The rear wing of our model formula car has three blades, one above another. This piece joins their left ends and holds the upper two, as only the lowest blade is fixed to the car.

Take the lower blade's front screw as zero, with rearward and upward positive, in mm. The M3 threads in the blades' ends, 7 mm deep, are at:
- lower blade: (0, 0) and (18.4, 7.9)
- main blade: (-9.8, 38.8) and (9.0, 41.7)
- top blade: (27.1, 59.4), with a 2.8 mm peg at (19.4, 50.8) that stands out 2 mm

The main and top blades end 6.5 mm further out than the lower one. The air loads each side with about 2 N at 80 km/h, and the wing gets hit from behind by other cars. 800 left-hand pieces a year.

Hits from behind matter more than 2 N of air, so the endplate is moulded in tough unfilled nylon, 2 mm thick. It is parted along its inner face.

The blades' ends lie in two planes, 6.5 mm apart. The plate therefore has a sloping step between the lower and main blades, spread over 12 mm of height. The wall measures 1.8 mm across the slope, so the thickness stays nearly even for moulding. The air load's 2 x 6.5 = 13 Nmm there is negligible.

Five 3.4 mm holes take M3 x 8 screws, which leaves 6 mm in the blades' 7 mm threads. The top blade has one screw. Its peg goes into a 3 mm hole and keeps the blade from turning about that screw.

The outline is 73 mm long and 80 mm high, with its corners rounded by 0.8 mm.

The part in OpenSCAD (millimetres):

```openscad
/*
Endplate left.

x runs to the left from the car's middle, y rearward from the front axle, z up from the road.
The brief's zero, the lower blade's front screw, is at y = 452.8, z = 43.6.
*/

$fn = 96;

TRIM_T = 2;

// Fields of a blade
Y = 0;
Z = 1;
PITCH = 2;
CHORD = 3;
HALF = 4;
SCREWS = 5;

TOP_BLADE = [469, 92, 50, 22, 64, [15.5]];
MAIN_BLADE = [437, 82, 11, 40, 64, [6, 25]];
LOW_BLADE = [447, 42, 24, 34, 57.5, [6, 26]];
BLADE_SAG = 1.5;
BLADE_PEG = 4;
JOGGLE = [62, 74];

SCREW_R = 1.7;
PEG_R = 1.5;
CORNER_R = 0.8;

function camber(blade, y) =
    [y, -4 * BLADE_SAG * y / blade[CHORD] * (1 - y / blade[CHORD])];

// The (y, z) place of a point given in the blade's own section.
function on_blade(blade, point) =
    let (a = blade[PITCH], y = point[0], z = point[1])
    [
        blade[Y] + y * cos(a) - z * sin(a),
        blade[Z] + y * sin(a) + z * cos(a)
    ];

ENDPLATE_LINE = [
    [LOW_BLADE[HALF], 20],
    [LOW_BLADE[HALF], JOGGLE[0]],
    [MAIN_BLADE[HALF], JOGGLE[1]],
    [MAIN_BLADE[HALF], 120]
];
ENDPLATE_SCREWS = [
    for (b = [TOP_BLADE, MAIN_BLADE, LOW_BLADE], y = b[SCREWS]) on_blade(b, camber(b, y))
];

module sheet() {
    translate([0, 520, 0])
        rotate([90, 0, 0])
            linear_extrude(100)
                polygon(concat(
                    ENDPLATE_LINE,
                    [for (i = [len(ENDPLATE_LINE) - 1 : -1 : 0]) ENDPLATE_LINE[i] + [TRIM_T, 0]]
                ));
}

// Rounds the outer and the inner corners of a 2D shape.
module fillet(r) {
    offset(r = r) offset(delta = -r)
        offset(r = -r) offset(delta = r)
            children();
}

module profile() {
    fillet(CORNER_R)
        polygon([
            [508, 111], [490, 102], [488, 111], [448, 111], [435, 77], [446, 59],
            [446, 41], [453, 31], [477, 37], [489, 67], [495, 76]
        ]);
}

module screws() {
    for (p = ENDPLATE_SCREWS)
        translate(p) circle(SCREW_R);
}

module peg() {
    translate(on_blade(TOP_BLADE, camber(TOP_BLADE, BLADE_PEG))) circle(PEG_R);
}

intersection() {
    sheet();
    // Side view, drawn in (y, z) and extruded along x
    rotate([90, 0, 90])
        linear_extrude(100)
            difference() {
                profile();
                screws();
                peg();
            }
}
```
